Six of these grip an HSK-F63 holder from inside. Together they pull it up with 11.1 kN, or 1,850 N each, and let go dozens of times a shift.

Heights are upward from the spindle face:
- Holder: a 30° shoulder, at 15 mm on 26 mm diameter, falling outward. Its bore above is 26 mm.
- Shaft: a 30° shoulder, at 45 mm on 26 mm diameter, rising outward into a 33 mm groove that ends at 61 mm.
- Clamping cone: two 7° ramps, 21.2 mm across at 12 mm and 16.2 mm at 52 mm, widening downward. When it drops, the claws move in 2 mm and down 1 mm.
- Spacer above: a hollow cone, 15° to the flat, at 53 mm on 8.1 mm radius, with six slots 3 mm wide.

Claws go in through the shaft's 26 mm bore, past a 10.2 mm drawbar, before the cone is fitted. Contacts get MoS2 paste. Yearly quantity: 2,400.

Hooks, ramps and a tongue on one small curved piece, 2,400 times a year, suit investment casting. S7 is a shock-resistant tool steel. The claws are hardened and then ground as a set of six, so that they share the load.

The front hook reaches 14.6 mm radius. Moved in by 2 mm, it clears the holder's 13 mm radius by 0.4 mm in the middle, but by only 0.3 mm at its corners, 4.5 mm to each side. The rear head is 7.4 mm deep, because only 7.9 mm is free between drawbar and bore during fitting.

The web between them is 2 mm thick, with about 16 mm² of section: 1,850 / 16 = 116 MPa in tension. The front pad sits 3.8 mm ahead of the hook's middle, so its outward push offsets most of the bending from the hook's overhang.

Each claw is at most 9 mm wide, with 4 mm between neighbours; closing uses up 2 mm of that. A 2.9 mm tongue at the rear runs in the spacer's slot, between shoulders sloped at 15° to match its cone.

CAD program (CadQuery, mm):

```python
"""Claw."""

from math import radians, tan
import cadquery as cq

SHOULDER = tan(radians(30))
CLAWS = 6
CLAW_SLIT = 4
CLAW_W = 9
RAMP = tan(radians(7))
HOOK_R = 14.6
WEB_R = 12.6
HEAD_R = 15.5
FRONT_PAD_R = 10.6
REAR_PAD_R = 8.1
CLAW_END, CLAW_SLOPE, TONGUE_W, TONGUE_H = 53, tan(radians(15)), 2.9, 2  # the spacer's hollow cone presses the claws in, and its slots space them


def on_slope(radius):
    return radius, CLAW_END - (radius - REAR_PAD_R) * CLAW_SLOPE


CLAW_HOOKS = [(r, 15 - (r - 13) * SHOULDER) for r in (HOOK_R, WEB_R)] + [(r, 45 + (r - 13) * SHOULDER) for r in (WEB_R, HEAD_R)]
FRONT_PAD, REAR_PAD = [(FRONT_PAD_R + 2.5 * RAMP, 9.5), (FRONT_PAD_R, 12)], [(REAR_PAD_R + 2.5 * RAMP, 49.5), (REAR_PAD_R, 52)]
CLAW_OUTSIDE = [(HOOK_R - 2, 8.5), (HOOK_R, 8.5 + 2), *CLAW_HOOKS, (HEAD_R, CLAW_END + TONGUE_H)]
CLAW_INSIDE = [(11.8, 8.5), *FRONT_PAD, (FRONT_PAD_R, 47), *REAR_PAD, (REAR_PAD_R, CLAW_END + TONGUE_H)]
TONGUE_SLOT_TOP = CLAW_END + TONGUE_H + 1


def turned(outside, inside):
    return (
        cq.Workplane("XZ")
        .polyline([*outside, *inside[::-1]])
        .close()
        .revolve(360, (0, 0, 0), (0, 1, 0))
    )


CLAW_FLANK = CLAW_SLIT + CLAW_W / 2 / tan(radians(180 / CLAWS))
CLAW_SECTOR = [(CLAW_SLIT, 0), (CLAW_FLANK, -CLAW_W / 2), (20, -CLAW_W / 2), (20, CLAW_W / 2), (CLAW_FLANK, CLAW_W / 2)]


def beside_tongue():
    room = turned([on_slope(17), (17, TONGUE_SLOT_TOP)], [on_slope(6), (6, TONGUE_SLOT_TOP)])
    tongue = cq.Workplane("XY").box(40, TONGUE_W, TONGUE_SLOT_TOP, centered=(True, True, False))
    return room.cut(tongue)


sector = cq.Workplane("XY").polyline(CLAW_SECTOR).close().extrude(TONGUE_SLOT_TOP)
claw = turned(CLAW_OUTSIDE, CLAW_INSIDE).intersect(sector).cut(beside_tongue())

result = claw
```
